Design the gear that turns the potentiometer in a winch servo's position sensor. Z 0 is the shoulder of the potentiometer's shaft.

- Shaft above the shoulder: 2.5 mm with one flat, 2.0 mm across the flat, ending at Z 2.6. A slit 0.3 mm wide splits it lengthwise, through the middle of the flat. The gear must not turn on it.
- Driven by a nylon pinion with 12 teeth, module 0.3, shift +0.2, at 5.4 mm centres, from Z −0.2 to 2.7. Ratio 24:12.
- It turns through 207° with at most 7.2 N·mm, and a spring keeps that load in one direction. Forced against the potentiometer's stop, it sees 20 N·mm.
- Other gears turn above Z 2.65. The chamber round it is 8.1 mm across.
- Play on the shaft would let the gear rock and wear its seat.
- Yearly quantity 10,000.

The tooth load is 7.2 / 3.6 = 2 N in use and 20 / 3.6 = 5.6 N at the stop. Both are small, so low friction and a firm seat matter more than strength. Acetal runs well against the nylon pinion, and moulding forms the teeth and the flatted hole in one shot.

Twenty-four teeth with a shift of −0.2 suit the pinion at 5.4 mm centres. The tip diameter is 7.68 mm, about 0.2 mm clear of the chamber. The tooth thickness is reduced by only 0.02 mm for backlash.

The face is 2.4 mm wide, more than the teeth need. The length goes to the hole, which grips almost all of the shaft above its shoulder and keeps the gear from tilting. The top stays 0.25 mm below the gears above.

The hole copies the shaft's outline, 0.04 mm undersize, so the gear presses on without play and the flat carries the torque. A 0.15 mm chamfer on its lower edge starts it over the shaft.

The part in FreeCAD (millimetres):

```python
"""Potentiometer gear. Keyed by the shaft's flat, and pushed down to its shoulder."""

import math
import FreeCAD as App
import Part
from FreeCAD import Vector

FEEDBACK_WHEEL = (0.3, 24, -0.2)
PRESSURE_ANGLE, MOULDED_BACKLASH = 20, 0.02  # off each gear's teeth


def tip_d(gear):
    return gear[0] * (gear[1] + 2 + 2 * gear[2])


LOW_FACE = 2.4
POT_SHAFT = 2.5
POT_FLAT = 2.0
POT_GEAR_PRESS = 0.04


def polar(r, angle):
    return Vector(r * math.cos(math.radians(angle)), r * math.sin(math.radians(angle)), 0)


def half_tooth(gear, r, backlash):
    """Half the angle that an involute tooth fills at radius r."""
    module, count, shift = gear
    alpha = math.radians(PRESSURE_ANGLE)
    base = module * count / 2 * math.cos(alpha)
    thick = module * (math.pi / 2 + 2 * shift * math.tan(alpha)) - backlash
    roll = math.acos(min(base / r, 1))
    return math.degrees(thick / (module * count) + math.tan(alpha) - alpha - math.tan(roll) + roll)


def spline(points):
    curve = Part.BSplineCurve()
    curve.interpolate(points)
    return curve.toShape()


def teeth(gear, backlash):
    """A spur gear's outline, with one tooth on +X."""
    module, count, _ = gear
    tip = tip_d(gear) / 2
    root = tip - 2.25 * module
    radii = [root + (tip - root) * k / 4 for k in range(5)]
    half = [half_tooth(gear, r, backlash) for r in radii]
    near = [polar(r, -a) for r, a in zip(radii, half)]
    far = [polar(r, a) for r, a in zip(radii[::-1], half[::-1])]
    tooth = [
        spline(near),
        Part.Arc(near[-1], Vector(tip, 0, 0), far[0]).toShape(),
        spline(far),
        Part.Arc(far[-1], polar(root, 180 / count), polar(root, 360 / count - half[0])).toShape(),
    ]
    return Part.Face(Part.Wire([edge.rotated(Vector(0, 0, 0), Vector(0, 0, 1), 360 * k / count)
                                for k in range(count) for edge in tooth]))


def flatted(less=0.0):
    """The section of the potentiometer's shaft, with its flat toward +X."""
    r = (POT_SHAFT - less) / 2
    flat = POT_FLAT - (POT_SHAFT + less) / 2
    angle = math.degrees(math.acos(flat / r))
    start, end = polar(r, angle), polar(r, -angle)
    arc = Part.Arc(start, Vector(-r, 0, 0), end).toShape()
    return Part.Face(Part.Wire([arc, Part.LineSegment(end, start).toShape()]))


gear = teeth(FEEDBACK_WHEEL, MOULDED_BACKLASH).extrude(Vector(0, 0, LOW_FACE))
gear = gear.cut(flatted(POT_GEAR_PRESS).extrude(Vector(0, 0, LOW_FACE)))
# the bore's edges on the bottom face
mouth = [e for e in gear.Edges if all(v.Point.Length < POT_SHAFT / 2 for v in e.Vertexes)]
gear = gear.makeChamfer(0.15, mouth)

result = gear
Part.show(result)
```
